This is the fixed core of a drone's outrunner motor: it holds bearings and stator, and bolts to the arm.

Heights are from the mounting face, on the motor's axis.
- Two ball bearings, 6 x 15 x 5 mm, at 3 to 8 and 23 to 28 mm. The rotor pulls the lower one upward with up to 108 N: 90 N of thrust and 18 N from the spring that preloads both.
- Stator: 18 mm bore, from 11 to 25 mm. Its windings begin at 7.1 mm height and 11.6 mm radius.
- Rotor: its rim turns from 7 mm height upward, beyond 22 mm radius, with an air gap of only 0.3 mm to the stator.
- Mounting: four M4 screws from below on a 42.4 mm circle, at 0, 90, 180 and 270°.
- Three 3 mm leads pass down between the screws, and cooling air must get in.
- Torque 1.1 N m; room 28 mm radius; 16,000 a year; outdoors.

The 0.3 mm air gap rules this part: both bearing seats and the stator's spigot must share one axis. So I turn it from 6061-T6 bar and hold those diameters to 0.03 mm of position. The arms are milled afterwards.

The tube is 17.96 mm outside, which leaves a bond line in the stator, and 14.985 mm in the seats, a light press for the outer rings. Between the seats the bore narrows to 13 mm. That makes a 1 mm shoulder for each ring, and the lower ring is pulled against its shoulder, not out of its seat. A 21 mm collar stops the stator at 11 mm and stays inside the windings.

The foot is a cross with four arms, 8 mm wide and 5.5 mm thick, tapped M4 through. This leaves 1.5 mm under the turning rim. The open quarters between the arms let leads and air through. The arms end at 25.2 mm radius, and 2.5 mm fillets join them to the middle disc.

The part in build123d (millimetres):

```python
"""Motor base."""

import math
from build123d import *

MOTOR_PATTERN = 30  # four M4 on a 30 mm square
MOTOR_BOLT_R = MOTOR_PATTERN / math.sqrt(2)
BASE_T, BASE_ARM_W, BASE_DISC_R, BASE_FILLET = 5.5, 8, 12, 2.5
BASE_R = MOTOR_BOLT_R + BASE_ARM_W / 2
BEARING_OD = 15
BEARING_W = 5
BEARING_ZS = (3, 23)
SEAT_D = BEARING_OD - 0.015
BASE_H = BEARING_ZS[1] + BEARING_W
BASE_BORE, BASE_SHOULDER_D = 13, 21
STATOR_BORE = 18
STATOR_Z = 11
SPIGOT_D = STATOR_BORE - 0.04  # bond line
LEAD_IN = 0.3


def turned(profile):
    """A solid of revolution about z from (radius, z) points."""
    with BuildPart(mode=Mode.PRIVATE) as part:
        with BuildSketch(Plane.XZ):
            Polygon(*profile, align=None)
        revolve(axis=Axis.Z)
    return part.part


def base_outline():
    with BuildSketch(mode=Mode.PRIVATE) as sketch:
        Circle(BASE_DISC_R)
        for turn in (0, 90):
            SlotOverall(2 * BASE_R, BASE_ARM_W, rotation=turn)
        fillet([v for v in sketch.vertices() if abs(math.hypot(v.X, v.Y) - BASE_DISC_R) < 0.01], BASE_FILLET)
    return sketch.sketch_local


seat, low, high = SEAT_D / 2, BEARING_ZS[0] + BEARING_W, BEARING_ZS[1]
with BuildPart() as base:
    extrude(base_outline(), amount=BASE_T)
    add(turned([(0, BASE_T), (BASE_SHOULDER_D / 2, BASE_T), (BASE_SHOULDER_D / 2, STATOR_Z), (SPIGOT_D / 2, STATOR_Z), (SPIGOT_D / 2, BASE_H - LEAD_IN), (SPIGOT_D / 2 - LEAD_IN, BASE_H), (0, BASE_H)]))
    add(turned([(0, 0), (seat + LEAD_IN, 0), (seat, LEAD_IN), (seat, low), (BASE_BORE / 2, low), (BASE_BORE / 2, high), (seat, high), (seat, BASE_H - LEAD_IN), (seat + LEAD_IN, BASE_H), (0, BASE_H)]), mode=Mode.SUBTRACT)
    with PolarLocations(MOTOR_BOLT_R, 4):
        Hole(2)  # M4 through

result = base.part
```
